Job: the turning core of a quarter-turn door lock, between a 3 mm double-bit key and the cam. Heights are from the door side of the housing's bezel, positive outward.

- Housing: the bore is about 16.7 mm at the front face, +3.5, and narrows slightly to a seat at -6.5. A 12 mm bore runs on to the end at -17. An 11.5 x 1.5 O-ring lies round the stem just under the seat, in a recess 14.2 mm wide and 2.1 mm deep.
- Key: barrel 9 mm with a 3.5 mm bore, two bits 15 mm over all and 2.6 mm thick.
- Cam: 4 mm thick with an 8 mm square hole. It sits just beyond the housing's end and is held by a flanged M5 x 10 screw.

The key turns with up to 2 N·m, and the cam pulls inward with 45 N. Outdoors, in rain. We need 4,000 a year.

Keyway, stem and square in one piece would take several set-ups to machine. Die-cast zinc gives them in one shot, with chrome against the weather. The die parts under the head, and head, stem and square have 0.6° of draft outside. With straight sides the square would drag in the die, so it narrows from 7.7 mm at the stem to 7.63 mm at the end.

The 16 mm head rests on the housing's seat and takes the cam's pull. Its 10 mm keyway is 7 mm deep, with a 3 mm pin in the middle and a 3.6 mm slot right across for the bits. The 11.7 mm stem turns in the 12 mm bore and carries the O-ring.

The stem ends 0.2 mm beyond the housing, so the tightened cam does not clamp the lock. The square is 7.7 mm and only 3.5 mm long, half a millimetre less than the cam's thickness. The screw therefore presses the cam against the stem's shoulder and not on the square's end. The M5 hole is drilled and tapped 11 mm deep, which takes the screw's 9.5 mm.

CAD program (build123d, mm):

```python
"""Lock driver."""

from math import radians, tan
from build123d import *

LOCK_PLAY = 0.3
BEZEL = 28
BEZEL_H = 3.5
LOCK_LENGTH = 17
DRIVER, DRIVER_H, KEYWAY, KEYWAY_DEPTH, KEY_SLOT, KEY_PIN = 16, 10, 10, 7, 3.6, 3
STEM, STEM_FLOAT, SQUARE, CAM_SCREW, CAM_TAP = 12, 0.2, 8, 5, 11
DRIVER_SEAT = BEZEL_H - DRIVER_H
CAM = 4
STEM_END = -LOCK_LENGTH - STEM_FLOAT
SQUARE_END = STEM_END - CAM + 0.5
DRAFT = 0.6
CAST_FILLET = 0.3
UP = (Align.CENTER, Align.CENTER, Align.MIN)
CUT = Mode.SUBTRACT


def block(length, width, z0, z1, at=((0, 0),), mode=Mode.ADD, taper=0, corner=0):
    """Rectangles, extruded from z0 to z1 in the part being built; a taper narrows them."""
    with BuildSketch(Plane((0, 0, z0), (1, 0, 0), (0, 0, z1 - z0))) as plan:
        RectangleRounded(length, width, corner) if corner else Rectangle(length, width)
    solid = extrude(plan.sketch, abs(z1 - z0), taper=taper, mode=Mode.PRIVATE)
    with Locations(*at):
        add(solid, mode=mode)


def disc(diameter, z0, z1, at=((0, 0),), mode=Mode.ADD, taper=0):
    """Round bosses or holes, likewise."""
    radius, height = diameter / 2, abs(z1 - z0)
    with Locations(*at), Locations(Plane((0, 0, z0), (1, 0, 0), (0, 0, z1 - z0))):
        if taper:
            Cone(radius, radius - height * tan(radians(taper)), height, align=UP, mode=mode)
        else:
            Cylinder(radius, height, align=UP, mode=mode)


def level(part, z):
    """The edges that lie at height z."""
    return part.edges().filter_by(Plane.XY).filter_by_position(Axis.Z, z - 0.01, z + 0.01)


floor = BEZEL_H - KEYWAY_DEPTH
with BuildPart() as driver:
    disc(DRIVER, DRIVER_SEAT, BEZEL_H, taper=DRAFT)
    chamfer(level(driver, BEZEL_H), 0.4)
    disc(STEM - LOCK_PLAY, DRIVER_SEAT, STEM_END, taper=DRAFT)
    block(SQUARE - LOCK_PLAY, SQUARE - LOCK_PLAY, STEM_END, SQUARE_END, taper=DRAFT, corner=1)
    disc(KEYWAY, BEZEL_H, floor, mode=CUT, taper=2)
    block(BEZEL, KEY_SLOT, BEZEL_H, floor, mode=CUT, taper=2)
    disc(KEY_PIN, floor, BEZEL_H - 1.5, taper=1)
    fillet(level(driver, BEZEL_H - 1.5), 1)
    fillet(level(driver, floor).filter_by_position(Axis.X, 1 - DRIVER / 2, DRIVER / 2 - 1), CAST_FILLET)
    disc(CAM_SCREW, SQUARE_END, SQUARE_END + CAM_TAP, mode=CUT)

result = driver.part
```
